A trolley is driven along its rails by this gear, which rolls on a fixed rack. The rack has module 3, a 20 degree pressure angle and a width of 30 mm; the shaft axis lies about 45 mm above its pitch line, and shims under the rack fine-tune the mesh. The shaft is 40 mm thick, with a 12 x 8 x 40 mm round-ended key that sits from 15 to 55 mm behind the rack's front face. Behind the rack there is free room to 150 mm. The drive force is 1,750 N, with peaks of 3,000 N, reversing every few seconds at up to 760 mm/s. The gear must not creep along the shaft. It runs open in clay dust; 30 are needed a year.

An axis 45 mm above the pitch line and module 3 fix the count at 2 x 45/3 = 30 teeth. The face is 30 mm, like the rack's. I turn the blank from C45, hob the teeth, broach the keyway and blacken the gear.

At 3,000 N the tooth root sees about 3,000/(30 x 3 x 0.36) = 93 MPa, which C45 carries. The teeth are cut 0.3 mm thin, so dust and small errors of the rack do not jam the mesh.

A hub of 70 mm diameter and 25 mm length brings the bore to 55 mm and covers the whole key. The peak torque of 135 N m presses the key's flank with about 80 MPa.

An M8 set screw in the hub, 42.5 mm from the front, bears on the key and stops creep. Above the keyway, nearly 12 mm of wall remain for its thread.

The model, in FreeCAD:

```python
"""Travel pinion."""

import math
import FreeCAD as App
import Part
from FreeCAD import Vector

Z = Vector(0, 0, 1)


def polar(r, angle):
    return Vector(r * math.cos(math.radians(angle)), r * math.sin(math.radians(angle)), 0)


KEY = {25: (8, 7, 4), 30: (8, 7, 4), 35: (10, 8, 5), 40: (12, 8, 5)}
KEY_PLAY = 0.3
LEAD_IN = 1
PRESSURE_ANGLE, BACKLASH, HOB_CORNER = 20, 0.3, 0.2
TRAVEL_MODULE, TRAVEL_TEETH, TRAVEL_RACK = 3, 30, 30
SHAFT_D, SHAFT_PLAY = 40, 0.02
PINION_HUB = 25


def spline(points):
    curve = Part.BSplineCurve()
    curve.interpolate(points)
    return curve.toShape()


def gear_outline(module, teeth):
    """Involute teeth, one of them on +x."""
    pitch_r, slope = module * teeth / 2, math.tan(math.radians(PRESSURE_ANGLE))
    base_r, root_r, tip_r = pitch_r * math.cos(math.radians(PRESSURE_ANGLE)), pitch_r - 1.25 * module, pitch_r + module

    def involute(r):
        angle = math.acos(min(base_r / r, 1))
        return math.tan(angle) - angle

    def half(r):
        return math.degrees((math.pi * module / 2 - BACKLASH) / (2 * pitch_r) + involute(pitch_r) - involute(r))

    def fillet_point(roll):
        """What the hob's round corner leaves: radius, and angle from the tooth's middle."""
        centre = math.pi * module / 4 + sunk * slope + corner * math.hypot(1, slope) - BACKLASH / 2
        reach = 1 + corner / math.hypot(roll, sunk)
        x, y = pitch_r - sunk * reach, roll * reach
        return math.hypot(x, y), math.degrees((centre + roll) / pitch_r - math.atan2(y, x))

    corner, sunk = HOB_CORNER * module, (1.25 - HOB_CORNER) * module
    roll, step = sunk / slope, 360 / teeth
    low_r = fillet_point(roll)[0]
    flank = [(r, half(r)) for r in (low_r + (tip_r - low_r) * share for share in (0, 0.1, 0.3, 0.6, 1))]
    root = [*(fillet_point(roll * share) for share in (0, 0.3, 0.6)), flank[0]]
    edges = []
    for middle in (k * step for k in range(teeth)):
        edges += [spline([polar(r, middle - a) for r, a in curve]) for curve in (root, flank)]
        edges.append(Part.Arc(*(polar(tip_r, middle + side * half(tip_r)) for side in (-1, 0, 1))).toShape())
        edges += [spline([polar(r, middle + a) for r, a in reversed(curve)]) for curve in (flank, root)]
        edges.append(Part.Arc(*(polar(root_r, middle + a) for a in (root[0][1], step / 2, step - root[0][1]))).toShape())
    return Part.Face(Part.Wire(edges))


def key_top(d):
    return d / 2 + KEY[d][1] - KEY[d][2]


def keyway_and_set_screw(piece, d, length, hub_d, screw_z):
    width = KEY[d][0]
    keyway = Part.makeBox(key_top(d) + KEY_PLAY, width, length, Vector(0, -width / 2, 0))
    set_screw = Part.makeCylinder(8 / 2, hub_d, Vector(0, 0, screw_z), Vector(1, 0, 0))
    return piece.cut(keyway).cut(set_screw)


def pinion(module, teeth, face, bore, hub_d):
    length = face + PINION_HUB
    piece = gear_outline(module, teeth).extrude(Z * face)
    piece = piece.fuse(Part.makeCylinder(hub_d / 2, PINION_HUB, Vector(0, 0, face)))
    piece = piece.cut(Part.makeCylinder((bore + SHAFT_PLAY) / 2, length))
    mouths = [
        e for e in piece.Edges
        if e.isClosed() and min(abs(e.CenterOfMass.z), abs(e.CenterOfMass.z - length)) < 0.001
    ]
    piece = piece.makeChamfer(LEAD_IN, mouths)
    return keyway_and_set_screw(piece, bore, length, hub_d, face + PINION_HUB / 2)


TRAVEL_PINION = (TRAVEL_MODULE, TRAVEL_TEETH, TRAVEL_RACK, SHAFT_D, 70)

result = pinion(*TRAVEL_PINION)
Part.show(result)
```
